The machine end of a plug-in motor spindle is loaded by hand, as an ISO 12164-1 HSK-A63 shank, into a locked host, in flood coolant and chips, and carries the motor's holder; 300 are needed a year. Behind the flange's contact face, the host takes a 1:9.98 taper, 48.010 mm across at 6.3 mm and 32 mm long; its grippers pull 18 kN on a 30° shoulder ending at 19 mm in a 34 mm cavity, a clamp key enters at 9 mm, and drive keys reach 6 and 10 mm into opposite sides of the end. Ahead of that face, the standard sets a 63 mm flange, grooved at 18 mm, and the holder seats at 26 mm with a 34.02 mm spigot, 4 mm long, and six M3 threads on a 26.5 mm circle, one in line with the deeper key, bringing 49 N sideways from 169 mm.

Repeated loading by hand and an 18 kN pull ask for a hard surface on a tough core. I turn the shank from 20MnCr5, mill and drill it, case-harden it, then grind the taper, the faces and the holder's register. A 1.2 mm relief lets the wheel run out between taper and contact face.

The grippers need a 40 mm undercut. With the cross hole for the clamp key, it leaves about 470 mm² of wall, so the mean stress is 18,000 / 470 = 38 MPa.

An 11.7 mm web closes the cavity, apart from the standard's M18 port. Between that thread and the cavity wall lies a ring 8 mm wide, enough for six 6 mm counterbores. They are 5 mm deep and sink the M3 heads clear of the host's clamp. The side force adds only 49 x 143 / (3 x 13.25) = 176 N to the worst screw.

The 34 mm register is 0.02 mm tight on the spigot at nominal size, to centre it. It is 4.3 mm deep, which leaves 0.3 mm under the spigot and lets the outer faces clamp.

CAD program (FreeCAD, mm):

```python
"""Shank."""

import math

import FreeCAD as App
import Part
from FreeCAD import Vector


def steps(*rows, edge=0.3, bore=False):
    """Outline of a stepped shaft or bore from z = 0: rows are (diameter, end); outside edges are broken."""
    side = -1 if bore else 1
    points, start = [], 0
    for k, (d, end) in enumerate(rows):
        broken = d - 2 * side * edge
        rises = k == 0 or side * (d - rows[k - 1][0]) > 2 * edge + 0.05
        falls = k == len(rows) - 1 or side * (d - rows[k + 1][0]) > 2 * edge + 0.05
        points += [(broken, start), (d, start + edge)] if rises else [(d, start)]
        points += [(d, end - edge), (broken, end)] if falls else [(d, end)]
        start = end
    return points


def circle_of(diameter, count, start=0):
    """Evenly spaced (x, y) places on a circle."""
    angles = [math.radians(start + 360 * k / count) for k in range(count)]
    return [(diameter / 2 * math.cos(a), diameter / 2 * math.sin(a)) for a in angles]


DRAW_GAP = 0.3  # stays open under the spigot, so that the screws clamp
SCREW_CLEAR = 3.4
FLANGE_D, FLANGE_L = 63, 26
TAPER_L, GAUGE_D, GAUGE_AT, TAPER = 32, 48.01, 6.3, 1 / 9.98
TAPER_BIG, TAPER_SMALL = GAUGE_D + GAUGE_AT * TAPER, GAUGE_D - (TAPER_L - 1 - GAUGE_AT) * TAPER
RELIEF_D, RELIEF_W = 47.4, 1.2
VEE_AT, VEE_ROOT, VEE_FLOOR, VEE_MOUTH = -18, 55, 3.75, 6.76  # 60 degree flanks, 72.3 over 7 mm pins
VEE_KNEE = FLANGE_D - (VEE_MOUTH - VEE_FLOOR) / math.tan(math.radians(30))
VEE_FLANK = [(FLANGE_D, VEE_MOUTH / 2), (VEE_KNEE, VEE_FLOOR / 2), (VEE_ROOT, VEE_FLOOR / 2)]
VEE = [(d, VEE_AT - z) for d, z in VEE_FLANK] + [(d, VEE_AT + z) for d, z in VEE_FLANK[::-1]]
CAVITY_D, CAVITY_FLOOR, UNDERCUT_D, UNDERCUT_R, LIP_AT = 34, -10, 40, 8, 19
UNDERCUT = (UNDERCUT_D - CAVITY_D) / 2
UNDERCUT_FROM = math.sqrt(UNDERCUT * (2 * UNDERCUT_R - UNDERCUT))
UNDERCUT_TO = LIP_AT - UNDERCUT * math.tan(math.radians(30))
DRIVE_DEPTHS, KEY_WIDTHS = {-1: 6, 1: 10}, {-1: 16, 1: 18}  # by side
DRIVE_W, DRIVE_R, FLARE_AT, FLARE_L = 12.54, 1.5, 20.8, 10
DRIVE_FLANK = [(FLARE_AT - FLARE_L, DRIVE_W / 2), (FLARE_AT, DRIVE_W / 2), (FLARE_AT + FLARE_L, DRIVE_W / 2 + FLARE_L)]
DRIVE_SLOT = [(x, -y) for x, y in DRIVE_FLANK] + DRIVE_FLANK[::-1]
KEY_FLOOR, KEY_END, KEY_R = 26.5, -6, 0.5
NOTCH_AT, NOTCH_R = 20, 8
CROSS_D, CROSS_AT = 7.5, 9
CHIP_D, CHIP_DEPTH, CHIP_AT = 10, 5.4, -7
SPIGOT_D, SPIGOT_L = 34, 4  # centres the holder
RECESS_FLOOR = SPIGOT_L + DRAW_GAP - FLANGE_L
SHANK_SCREWS, COUNTERBORE_D, COUNTERBORE = circle_of(26.5, 6), 6, 5
COOLANT_THREAD = (18, 1, RECESS_FLOOR, CAVITY_FLOOR)  # ends at the holder, and takes no tube here
SHANK_OUT = [(FLANGE_D - 1, -FLANGE_L), (FLANGE_D, 0.5 - FLANGE_L), (FLANGE_D, -0.5), (FLANGE_D - 1, 0),
             (TAPER_BIG, 0), (TAPER_SMALL, TAPER_L - 1), (TAPER_SMALL - 1.2, TAPER_L)]
SHANK_IN = [(d, z - FLANGE_L) for d, z in steps(
    (SPIGOT_D, RECESS_FLOOR + FLANGE_L), (17, CAVITY_FLOOR + FLANGE_L), (CAVITY_D, TAPER_L + FLANGE_L), edge=0.5, bore=True)]


def polygon(outline):
    """The closed wire through (diameter, z) points."""
    points = [Vector(d / 2, 0, z) for d, z in outline]
    return Part.makePolygon(points + points[:1])


def turned(wire):
    """The ring that a closed wire sweeps around the axis."""
    return Part.Face(wire).revolve(Vector(0, 0, 0), Vector(0, 0, 1), 360)


def thread(d, pitch, start, end):
    return Part.makeCylinder(d / 2, end - start, Vector(0, 0, start))


def undercut():
    """Room for the host's grippers, with the 30 degree clamping shoulder."""
    wall = [Vector(UNDERCUT_D / 2, 0, UNDERCUT_FROM), Vector(UNDERCUT_D / 2, 0, UNDERCUT_TO),
            Vector(CAVITY_D / 2, 0, LIP_AT), Vector(CAVITY_D / 2, 0, 0)]
    half = math.asin(UNDERCUT_FROM / UNDERCUT_R) / 2
    middle = Vector(UNDERCUT_D / 2 - UNDERCUT_R * (1 - math.cos(half)), 0, UNDERCUT_FROM - UNDERCUT_R * math.sin(half))
    arc = Part.Arc(wall[-1], middle, wall[0]).toShape()
    return turned(Part.Wire(Part.makePolygon(wall).Edges + [arc]))


def relief():
    """Grinding relief, with a round root."""
    x = (RELIEF_D + RELIEF_W) / 2
    sides = [Vector(x, 0, 0), Vector(FLANGE_D / 2, 0, 0), Vector(FLANGE_D / 2, 0, RELIEF_W), Vector(x, 0, RELIEF_W)]
    root = Part.Arc(sides[-1], Vector(RELIEF_D / 2, 0, RELIEF_W / 2), sides[0]).toShape()
    return turned(Part.Wire(Part.makePolygon(sides).Edges + [root]))


def drive_slot(side):
    """The room for one of the host's keys in the taper's end."""
    floor = TAPER_L - DRIVE_DEPTHS[side]
    points = [Vector(side * x, side * y, floor) for x, y in DRIVE_SLOT]
    slot = Part.Face(Part.makePolygon(points + points[:1])).extrude(Vector(0, 0, DRIVE_DEPTHS[side]))
    return slot.makeFillet(DRIVE_R, [e for e in slot.Edges if abs(e.CenterOfMass.z - floor) < 0.01])


def flange_slot(side, floor, y, width):
    """A round-ended slot that opens toward the flange's front."""
    x, r = side * floor, width / 2
    top = KEY_END - r
    bottom = -2 * FLANGE_L - top
    a, b = Vector(x, y - r, bottom), Vector(x, y - r, top)
    c, d = Vector(x, y + r, top), Vector(x, y + r, bottom)
    outline = Part.Wire([
        Part.LineSegment(a, b).toShape(),
        Part.Arc(b, Vector(x, y, top + r), c).toShape(),
        Part.LineSegment(c, d).toShape(),
        Part.Arc(d, Vector(x, y, bottom - r), a).toShape(),
    ])
    slot = Part.Face(outline).extrude(Vector(side * FLANGE_D, 0, 0))
    return slot.makeFillet(KEY_R, [e for e in slot.Edges if abs(e.CenterOfMass.x - x) < 0.01])


shank = turned(polygon(SHANK_OUT + SHANK_IN[::-1]))
cuts = [thread(*COOLANT_THREAD), undercut()]
cuts.append(turned(polygon(VEE)))  # tool changer's groove
cuts.append(relief())
for side in (-1, 1):
    cuts.append(drive_slot(side))
    cuts.append(flange_slot(side, KEY_FLOOR, 0, KEY_WIDTHS[side]))
cuts.append(flange_slot(-1, NOTCH_AT, NOTCH_AT + NOTCH_R, 2 * NOTCH_R))  # index notch
# way in for the key of a manual clamp
cuts.append(Part.makeCylinder(CROSS_D / 2, 2 * FLANGE_D, Vector(-FLANGE_D, 0, CROSS_AT), Vector(1, 0, 0)))
# bore for a data chip
cuts.append(Part.makeCylinder(CHIP_D / 2, FLANGE_D, Vector(0, CHIP_DEPTH - FLANGE_D / 2, CHIP_AT), Vector(0, -1, 0)))
for x, y in SHANK_SCREWS:
    cuts.append(Part.makeCylinder(SCREW_CLEAR / 2, FLANGE_L + CAVITY_FLOOR, Vector(x, y, -FLANGE_L)))
    cuts.append(Part.makeCylinder(COUNTERBORE_D / 2, COUNTERBORE, Vector(x, y, CAVITY_FLOOR - COUNTERBORE)))

for tool in cuts:
    shank = shank.cut(tool)

result = shank.removeSplitter()
Part.show(result)
```
